Between a drone's arm and its motor sits a mount that takes 24.5 N of lift and 0.45 N m of torque. Taking the centre of the motor's seat as origin, x outward and z up, the motor has a 35.5 mm foot, four M3 threads 5 mm deep on a 25 mm circle, and an open 13 mm bore in which a 5 mm shaft end turns 0.5 mm above the seat and a 9 mm clip 1.3 mm above it; the arm is a thin box ending at x -14, 15 mm wide there and 16.3 mm at x -26, from z -19.7 down to z -29, with rivet holes in its sides at x -20, z -25.5. A 1.2 mm plastic skin with a 32.3 mm hole has its outer face at z -0.5 and rounds over from x -22 into a 45° slope down toward the arm; above the arm's sides at x -26 its inner face is still at z -3.2. Tools need a way up from below, the cooling air comes out of the arm's open end and leaves downward, three 2.2 mm motor leads turn from the arm's top into that end, and 400 mounts are made a year.

The motor has to bear on metal, because plastic under its screws would creep. I mill a cup from 6061-T6: 36 mm outside, bored to 31 mm from below, with a 3.5 mm floor. An M3 x 8 screw then has 4.5 mm of thread in the motor, and its key comes up through the cup.

A 32 mm boss passes through the skin. Its shoulder lies 1.8 mm below the seat, which leaves 0.1 mm for adhesive under the skin. A raised ring, 12.9 mm outside, centres the motor's bore, and the shaft's end turns in its 10 mm hollow. The ring is 1 mm high, so it stays 0.3 mm under the clip.

Two cheeks 2 mm thick reach down to z -30 and straddle the arm with 0.1 mm a side for bonding. The lift acts 20 mm from the rivets: 0.49 N m on two 2 x 12 mm sections, or 5 MPa. Outside the cup the cheeks' tops drop to z -4.5, under the sloping skin.

The part in OpenSCAD (millimetres):

```openscad
// Motor mount.
// A cup on two cheeks that straddle the spar's tip. Its origin is the motor's seat; x points outward.

$fn = 96;
eps = 0.01;

ARM = 350; // centre to rotor axis
SEAM = 244; // plane in which the shells meet
WALL = 1.2; // formed over raised tools, so that the inside, which meets the frame, is the exact face
PAD_TOP = 27;
ARM_FLOOR = 19; // from the seam down to the flat underside of the arm's skin
M3_CLEAR = 3.4;
DECK_T = 1.2;
DECK_Z = SEAM - ARM_FLOOR + WALL; // underside
DECK_TOP = DECK_Z + DECK_T;
BOND_GAP = 0.1; // filled with adhesive
SPAR_U = [104, 336]; // root and tip
SPAR_HALF = 7.5; // half width at the tip
SPAR_TOP = 7.8; // height from the seam at the tip
// degrees: of the sides, of the top, and of the floor beyond its kink
SPAR_TAPER = 3;
SPAR_DROOP = 1.5;
SPAR_RISE = 6;
SPAR_KINK = 195;
BLIND_HOLE = 2.5;
RIVET_RISE = 4.4;
TIP_RIVET_U = 330;
MOUNT_D = 36;
MOUNT_H = 12;
MOUNT_BORE = 31;
MOUNT_FLOOR = 3.5;
MOUNT_BOSS_D = 32;
MOUNT_PROUD = 0.5;
MOUNT_PILOT = [12.9, 10, 1]; // outside, inside and height; it enters the motor's base
MOUNT_CHEEK_U = 324;
MOUNT_CHEEK_T = 2;
MOUNT_CHEEK_DROP = 4.5;
MOUNT_CHEEK_H = 30;
CUTTER_R = 4; // inside corners of milled pieces
MOTOR_PCD = 25;

seat = PAD_TOP + MOUNT_PROUD;
shoulder = MOUNT_PROUD + WALL + BOND_GAP;

function spar_half(u) = SPAR_HALF + (SPAR_U[1] - u) * tan(SPAR_TAPER);

function spar_top(u) = SPAR_TOP + (SPAR_U[1] - u) * tan(SPAR_DROOP);

// The underside of the spar's floor, from the seam.
function spar_floor(u) = DECK_TOP - SEAM + max(u - SPAR_KINK, 0) * tan(SPAR_RISE);

// Puts a rivet on the spar's side, in the middle of the lap; its z points outward.
module beside_spar(u, side) {
    z = spar_floor(u) + RIVET_RISE;
    y = spar_half(u + (spar_top(u) - z) * tan(SPAR_DROOP));
    translate([u, side * y, z])
        rotate([0, 90, side * (90 - SPAR_TAPER)])
            children();
}

module cheeks(end) {
    for (side = [1, -1])
        polygon([
            for (c = [[MOUNT_CHEEK_U, 0], [end, 0], [end, MOUNT_CHEEK_T], [MOUNT_CHEEK_U, MOUNT_CHEEK_T]])
                [c[0] - ARM, side * (spar_half(c[0]) + BOND_GAP + c[1])]
        ]);
}

module root() {
    offset(r = -CUTTER_R) offset(delta = CUTTER_R) {
        circle(d = MOUNT_D);
        cheeks(ARM);
    }
}

module motor_mount() {
    difference() {
        union() {
            // the cheeks' tops stay under the shell's ramp
            translate([0, 0, -MOUNT_H])
                linear_extrude(MOUNT_H - MOUNT_CHEEK_DROP)
                    root();
            translate([0, 0, -MOUNT_CHEEK_DROP - eps])
                cylinder(d = MOUNT_D, h = MOUNT_CHEEK_DROP - shoulder + eps);
            translate([0, 0, -shoulder - eps])
                cylinder(d = MOUNT_BOSS_D, h = shoulder + eps);
            translate([0, 0, -MOUNT_CHEEK_H])
                linear_extrude(MOUNT_CHEEK_H - MOUNT_H + eps)
                    cheeks(SPAR_U[1]);
            // pilot
            translate([0, 0, -eps])
                linear_extrude(MOUNT_PILOT[2] + eps)
                    difference() {
                        circle(d = MOUNT_PILOT[0]);
                        circle(d = MOUNT_PILOT[1]);
                    }
        }

        translate([0, 0, -MOUNT_FLOOR - MOUNT_H])
            cylinder(d = MOUNT_BORE, h = MOUNT_H);

        // motor screws
        for (a = [45, 135, 225, 315])
            rotate([0, 0, a])
                translate([MOTOR_PCD / 2, 0, -MOUNT_FLOOR - eps])
                    cylinder(d = M3_CLEAR, h = MOUNT_FLOOR + 2 * eps);

        // rivets at the spar's tip
        translate([-ARM, 0, -seat])
            for (side = [1, -1])
                beside_spar(TIP_RIVET_U, side)
                    cylinder(d = BLIND_HOLE, h = 3 * MOUNT_CHEEK_T, center = true);
    }
}

motor_mount();
```
